A robot hostess stands with folded hands, and this is the rigid left one, fixed to a hollow PA6 forearm that ends in a flat 56 mm disc with a 32 mm hole in its middle and a 5 mm hole 21 mm from the centre, toward the thumb, in a 3.5 mm wall. The hand turns 53 degrees from the forearm's line to lie across the body, dropping 27 degrees below the horizontal, behind the right hand, whose back begins 45 mm ahead of the wrist's centre at this hand's palm and 35 mm at its fingertips. Guests will touch it and may lean on the fingers with 100 N; it is painted, wiped daily and needed 120 times a year.

A hand is all free curves, and at 120 a year printing makes it without a mould. I print it in ASA, standing on its wrist, then fill, sand and paint it.

A 31.7 mm spigot enters the forearm by 10 mm. Only the 3.5 mm wall touches it, so the glue goes there and, above all, on the flat ring round the spigot, out to 51 mm. PA6 takes glue poorly, so the forearm's end is roughened first. A small peg in the second hole sets the angle, so the hand can't be glued on turned.

A lean on the fingertips acts about 130 mm from the wrist: 13 N m. On the spigot's full section that is 4 MPa. The print's core is sparse and its layers lie across the pull, so the real stress is higher, and the wrist is to be load-tested.

Single fingers would be the first to snap. They taper from 9.8 to 7.5 mm in radius and are joined by a web 8 mm thick, so a load on one spreads to the others. The palm flattens toward the fingers, which keeps it behind the right hand.

The model, in build123d:

```python
"""Left hand. Its origin is the middle of the forearm's end face; z points out of the forearm, not up, and x toward the thumb."""

import math
from build123d import *

GLUE = 0.1
ROTO_WALL = 3.5
WRIST_D = 56
ARM_X = 193
ELBOW_Y = -36
ELBOW_Z = 1028
WRIST = {-1: (-81, -233, 1043), 1: (58, -199, 1009)}        # centres of the right (-1) and left (1) wrists on the robot: x to its left, y to its back, z up from the floor
WRIST_BORE, WRIST_PEG, PEG_D = 32, 21, 5    # spigot of the hand, its peg's distance and hole
HAND_DROOP = {-1: 23, 1: 27}                # degrees below the horizontal
PALM_ROWS = [(34, 3, 19, 33, 18, 2.3), (54, 5, 22, 38, 14, 2.6), (74, 6, 22, 38, 11.5, 3), (92, 4, 22, 32, 6, 3)]
FINGERS = [((66, 30, 22), (136, 25, 20)), ((66, 14, 22), (146, 8, 21)), ((66, -3, 22), (146, -9, 21)), ((64, -19, 22), (138, -26, 20))]
FINGER_R, FINGER_WEB = (9.8, 7.5), 8        # root and tip; the web that joins the fingers
THUMB, THUMB_R = ((28, 18, 17), (70, 40, 15)), (13, 9)


def squircle(n, count):
    """Points round |u|^n + |v|^n = 1, beginning at +v."""
    turns = [2 * math.pi * k / count + math.pi / 2 for k in range(count)]
    return [(math.cos(t) / r, math.sin(t) / r) for t in turns for r in [(abs(math.cos(t)) ** n + abs(math.sin(t)) ** n) ** (1 / n)]]


def ring(points):
    return Wire([Edge.make_spline(list(points), periodic=True, parameters=list(range(len(points) + 1)))])


def sewn(*bands):
    """A solid from bands of rings that end on each other, closed flat at both ends."""
    bands = [[ring(points) for points in band] for band in bands]
    faces = [face for band in bands for face in Shell.make_loft(band).faces()]
    return Solid(Shell([Face(bands[0][0]), *faces, Face(bands[-1][-1])])).fix()


def elbow(side):
    return Vector(side * ARM_X, ELBOW_Y, ELBOW_Z)


def forearm(side):
    return (Vector(WRIST[side]) - elbow(side)).normalized()


def wrist_plane(side):
    """The forearm's end face: z out of the arm, x toward the thumb."""
    way, up = forearm(side), hand_frame(side)[1]
    return Plane(WRIST[side], x_dir=up - way * up.dot(way), z_dir=way)


def hand_frame(side):
    """Along the hand, toward the thumb, toward the viewer."""
    droop = math.radians(HAND_DROOP[side])
    return Vector(-side * math.cos(droop), 0, -math.sin(droop)), Vector(-side * math.sin(droop), 0, math.cos(droop)), Vector(0, -1, 0)


def hand_axes(side):
    """The same three directions, in the wrist's frame."""
    wrist = wrist_plane(side)
    return [wrist.to_local_coords(wrist.origin + way) for way in hand_frame(side)]


def on_hand(side, u, v, w):
    along, up, out = hand_axes(side)
    return along * u + up * v + out * w


def palm_body(side):
    (along, up, _), way, r = hand_axes(side), Vector(0, 0, 1), WRIST_D / 2 - 2.5
    rows = [(way * GLUE, way, r, r, 2), (way * 17, (way * 2 + along).normalized(), r + 2, r - 3, 2)]
    rows += [(on_hand(side, u, v, w), (along * 3 + way * (k == 0)).normalized(), wide, thick, n) for k, (u, v, w, wide, thick, n) in enumerate(PALM_ROWS)]
    rings = []
    for centre, normal, wide, thick, n in rows:
        edge = (up - normal * up.dot(normal)).normalized()
        rings.append([centre + edge * u * wide + normal.cross(edge) * v * thick for u, v in squircle(n, 16)])
    return sewn(rings)


def finger_body(root, tip, radii):
    long, (big, small) = (tip - root).length, radii
    with BuildPart() as finger:
        with BuildSketch(Plane.XZ):
            with BuildLine():
                RadiusArc((0, -big), (big, 0), -big)
                Line((big, 0), (small, long))
                RadiusArc((small, long), (0, long + small), -small)
                Line((0, long + small), (0, -big))
            make_face()
        revolve(axis=Axis.Z)
    return finger.part.solid().moved(Plane(root, z_dir=tip - root).location)


def rod(point, way, d, length, back=0.0):
    """A cylinder from back behind a point to length ahead of it."""
    return Solid.make_cylinder(d / 2, length + back, Plane(Vector(point) - Vector(way).normalized() * back, z_dir=Vector(way)))


side = 1

with BuildPart() as part:
    add(palm_body(side))
    for root, tip in FINGERS:
        add(finger_body(on_hand(side, *root), on_hand(side, *tip), FINGER_R))
    web = [on_hand(side, u, v, FINGERS[1][1][2] - FINGER_WEB / 2) for u, v, _ in (FINGERS[0][0], *(tip for _, tip in FINGERS), FINGERS[-1][0])]
    extrude(Face(Wire.make_polygon(web)), amount=FINGER_WEB, dir=hand_axes(side)[2])
    add(finger_body(on_hand(side, *THUMB[0]), on_hand(side, *THUMB[1]), THUMB_R))
    with BuildSketch(Plane.XY.offset(2)):
        Circle(WRIST_BORE / 2 - 0.15)
    extrude(amount=-12)
    chamfer(part.faces().filter_by(GeomType.PLANE).sort_by(Axis.Z)[0].edges(), 1)
    add(rod((WRIST_PEG, 0, 0), (0, 0, -1), PEG_D - 0.3, ROTO_WALL, back=2))

result = part.part
```
